Two aluminium decks, one above the other, hold the screw of a clamp that is rated at 190 N and tries to force them apart. This part ties them together and keeps them square. Datum is the decks' common front and right faces and the mid-height of the lower one, x right, y to the rear. M3 threads open in the front faces at x -33.5 and -8.5 and in the right faces at y 20, at z 0 and z 96; the decks are 8 and 6 mm thick with 3 mm corners. A guard needs M3 threads at (-48.5, 20) and (-48.5, 50) in x and z, a tube clip one at (-25.5, 72), and a sensor inside one at (-15, 40.9). The clamp moves 3 mm behind the front faces and presses down at x -76.5, y 10. A pump head on the right leaves room to x 4. Solvent vapour is present. 1,500 a year.

Strength is no question: 190 N over about 154 mm², at a row of screw holes, is 1.2 MPa. The force acts some 58 mm to the left of the section's middle, and with this bending the left edge sees about 11 MPa; 304 yields at about 210. What counts is that the decks neither lean nor twist, since the clamp's force lies off to one side. A flat strap would do little, so I bend 2 mm stainless 304 into an angle, 58.5 mm across the front, 32 mm down the side and 105 mm high. Laser cutting puts every hole in one blank, and one bend finishes it. Its inner radius of 2 mm clears the decks' 3 mm corners. Six 3.4 mm holes take the deck screws, two in front and one at the side of each deck. Sheet of 2 mm is too thin for a good M3 thread, so guard, clip and sensor get 4.2 mm holes for clinch nuts, of the hardened stainless kind, as ordinary ones don't bite into 304.

CAD program (CadQuery, mm):

```python
"""Tower. The brief's datum lies at x 100.5, y 32, z 68; the axes run the same way."""

import cadquery as cq

CLEAR_M3 = 3.4
SENSOR_TIP = 9.5
HOLDER_TOP = 148
SEAT_DECK_Z, SEAT_DECK_T, TOP_DECK_Z, TOP_DECK_T = 64, 8, 161, 6
SEAT_DROP = 11
TOWER_T, TOWER_FRONT, TOWER_LEFT, TOWER_RIGHT, TOWER_SCREWS, TOWER_SIDE_SCREW = 2, 32, 42, 100.5, (67, 92), 52
DECK_LEVELS = (SEAT_DECK_Z + SEAT_DECK_T / 2, TOP_DECK_Z + TOP_DECK_T / 2)
SIDE_DOOR_SCREWS = [(52, 88), (52, 118)]
LOCK_ROD = (78, 48)
LOCK_TRAVEL = 15
PAD_STROKE = 2
PAD_PRESSED = 1.6
LOCK_Z = HOLDER_TOP - SEAT_DROP + LOCK_TRAVEL + PAD_STROKE - PAD_PRESSED
LOCK_T = 7
LOCK_GUIDE = 36
LOCK_DOWN_SENSOR = (LOCK_ROD[0] + SENSOR_TIP - 2, LOCK_Z + LOCK_T - LOCK_GUIDE - LOCK_TRAVEL + 0.5)  # x and z of the sensor inside, which sees the clamp once it presses with 83 N
LINE_CLIP = (75, 140)  # x and z of the tube clip on the front

CLINCH_HOLE = 4.2
TOWER_NUTS = SIDE_DOOR_SCREWS + [LINE_CLIP]

front, side = TOWER_FRONT - TOWER_T, TOWER_RIGHT + TOWER_T
bottom, top = SEAT_DECK_Z - 0.5, TOP_DECK_Z + TOP_DECK_T + 1.5
bend = 2 * TOWER_T  # outer radius; the inner one is TOWER_T

tower = (
    cq.Workplane("XY", origin=(0, 0, bottom))
    .moveTo(TOWER_LEFT + 2, front)
    .lineTo(side - bend, front)
    .tangentArcPoint((side, front + bend), relative=False)
    .lineTo(side, 62)
    .lineTo(TOWER_RIGHT, 62)
    .lineTo(TOWER_RIGHT, front + bend)
    .tangentArcPoint((side - bend, TOWER_FRONT), relative=False)
    .lineTo(TOWER_LEFT + 2, TOWER_FRONT)
    .close()
    .extrude(top - bottom)
)

front_plane = cq.Workplane("XZ", origin=(0, TOWER_FRONT, 0))
front_screws = (
    front_plane.pushPoints([(x, z) for x in TOWER_SCREWS for z in DECK_LEVELS])
    .circle(CLEAR_M3 / 2)
    .extrude(TOWER_T)
)
front_nuts = (
    front_plane.pushPoints(TOWER_NUTS + [LOCK_DOWN_SENSOR])
    .circle(CLINCH_HOLE / 2)
    .extrude(TOWER_T)
)
side_screws = (
    cq.Workplane("YZ", origin=(TOWER_RIGHT, 0, 0))
    .pushPoints([(TOWER_SIDE_SCREW, z) for z in DECK_LEVELS])
    .circle(CLEAR_M3 / 2)
    .extrude(TOWER_T)
)

result = tower.cut(front_screws).cut(front_nuts).cut(side_screws)
```
